- Holds one of two bearings on which an animatronic's head turns; one plate sits above and one below.
- Datum: the turning axis.
- Bearing: flange unit UCF205, 95 mm square, four M10 bolts on a 70 mm square. It sits on the plate's inner face, with its ring centred about 19 mm off that face.
- Support: the end of an upright 60 x 60 x 2.5 steel tube, centred 90 mm behind the axis. The tube is closed by a plate at each end.
- Loads, with a visitor pulling on the snout: up to 3 kN across the axis on each plate, and 0.9 kN along it, all on one.
- The bolts are driven from outside.
- Under a skin, some damp.
- 80 a year, two per figure.

Laser-cut S235, 10 mm thick, welded to the tube's end. The plate is a short cantilever, and bending out of its own plane settles its thickness. The load along the axis gives 900 N x 60 mm to the tube's face = 54 N m. The force across the axis acts 24 mm from the plate's mid-thickness and adds 72 N m. Counting only the tube's own width, 60 x 10² / 6 = 1,000 mm³, that is 126 MPa, still well below yield.

The plate is 111 mm wide, which leaves 8 mm round the bearing's flange. It runs to 128 mm behind the axis, 8 mm past the tube, as a ledge for the weld.

Four 11 mm holes take the M10 bolts. A 20 mm hole over the tube vents it, since it would otherwise be sealed during welding. There is a 40 mm hole on the axis. The outline is symmetrical and flat, so the same plate serves above and below.

The part in CadQuery (millimetres):

```python
"""Head yoke plate. Carries a flange unit round its origin, which lies on the turning axis, and runs along x to the upright tube."""

import cadquery as cq

TURN_X = -1370  # the head's turning axis, in the whole figure's x


class UCF205:
    """A housed ball bearing, to its catalogue sizes."""

    length = 95
    bolts = 70


YOKE_T = 10
NECK_POST_X = TURN_X + 90

unit = UCF205
reach = NECK_POST_X - TURN_X + 38
vent = NECK_POST_X - TURN_X

half = unit.length / 2 + 8

result = (
    cq.Workplane("XY")
    .center((reach - half) / 2, 0)
    .rect(reach + half, 2 * half)
    .extrude(YOKE_T)
    .edges("|Z")
    .fillet(12)
    .cut(cq.Workplane("XY").circle(40 / 2).extrude(YOKE_T))
    .cut(cq.Workplane("XY").center(vent, 0).circle(20 / 2).extrude(YOKE_T))
    .cut(cq.Workplane("XY").rarray(unit.bolts, unit.bolts, 2, 2).circle(11 / 2).extrude(YOKE_T))
)
```
